Mount a drone's motor unit on the end of its arm. Datum: where the upright rotor axis crosses the arm's axis; x along the arm, outward.

The arm is a carbon tube of 40 mm that ends at x = 36. It has level 4.2 mm holes at x = ±26 on both sides, and a 24 mm upright hole at x = 6 for the motor's leads. The motor's housing, 68 mm wide, sits flat 24 mm above the axis. Its four M4 screws come from below at x = ±20, y = ±29.

Below, a nozzle hanger straddles the part with cheeks 12 mm apart and 44 mm long. Its M4 bolts are at x = ±15, 32 mm under the axis, and its floor is 39.5 mm under.

Loads: 200 N of thrust and 8 N m of motor torque. The part must not turn or creep on the tube. Spray mist; 1,600 a year.

Almost every face runs along the arm, so one extruded profile gives the shape, and 1,600 a year repay its die. Lengths of 68 mm are sawn in 6063-T6, drilled, bored to 40 mm, slit and anodised.

A ring with 3 mm of wall surrounds the tube. Above it a neck 30 mm wide carries a flat saddle 68 mm wide and 3 mm thick, which leaves room beside the neck for the motor's screw heads. Below, an ear 12 mm wide fits the hanger's cheeks. A 2 mm slit splits it, and two pinch bolts at x = ±28 close it. They lie outside the hanger, so they clamp metal only and its plastic can't relax their grip.

Friction alone should not decide whether the motor stays upright. Pads on both sides carry four M4 screws that enter the tube's holes and lock the clamp. The 24 mm lead hole runs through the top.

The model, in OpenSCAD:

```openscad
// Motor clamp.

$fn = 96;

CLEAR_M4 = 4.5;
TUBE_D = 40;
CLAMP_L = 68;
CLAMP_D = 46;
CLAMP_PAD = 25;
SADDLE_T = 3;
SADDLE_Z = 24;
SADDLE_NECK = 30;
EAR_W = 12;
EAR_LOW = -39;
SLIT = 2;
PINCH_X = 28;
PINCH_Z = -32;
KEY_SCREW_X = 26;
KEY_PAD_W = 10;
HANGER_BOLT_X = 15;  // the hanger has bolts of its own, between the pinch bolts, which bear on metal alone
LEAD_HOLE_X = 6;
LEAD_HOLE_D = 24;
POD_W = 68;
MOTOR_SCREWS = [for (x = [-20, 20], y = [-29, 29]) [x, y]];
eps = 0.1;

module upright_holes(places, d) {
    for (p = places)
        translate(p) cylinder(d = d, h = 200, center = true);
}

// A hole along y, centred on the clamp's middle plane.
module cross_hole(x, z, d, length) {
    translate([x, 0, z])
        rotate([-90, 0, 0])
            cylinder(d = d, h = length, center = true);
}

// The extruded profile: a ring with pinch ears below, a saddle above, and a pad on each side for the key screws.
module clamp_section(bore_d = TUBE_D) {
    difference() {
        union() {
            circle(d = CLAMP_D);
            offset(r = 1)
                square([2 * CLAMP_PAD - 2, KEY_PAD_W - 2], center = true);
            translate([-POD_W / 2, SADDLE_Z - SADDLE_T])
                square([POD_W, SADDLE_T]);
            translate([-SADDLE_NECK / 2, 0])
                square([SADDLE_NECK, SADDLE_Z]);
            translate([-EAR_W / 2, EAR_LOW])
                square([EAR_W, -EAR_LOW]);
        }
        circle(d = bore_d);
    }
}

module clamp() {
    difference() {
        rotate([90, 0, 90])
            linear_extrude(height = CLAMP_L, center = true)
                clamp_section();
        translate([-CLAMP_L / 2 - eps, -SLIT / 2, EAR_LOW - eps])
            cube([CLAMP_L + 2 * eps, SLIT, -EAR_LOW + eps]);
        upright_holes(MOTOR_SCREWS, CLEAR_M4);
        translate([LEAD_HOLE_X, 0, 0])
            cylinder(d = LEAD_HOLE_D, h = CLAMP_D);
        for (side = [1, -1]) {
            for (x = [PINCH_X, HANGER_BOLT_X])
                cross_hole(side * x, PINCH_Z, CLEAR_M4, 2 * EAR_W);
            cross_hole(side * KEY_SCREW_X, 0, 4, 2 * CLAMP_D);
        }
    }
}

clamp();
```
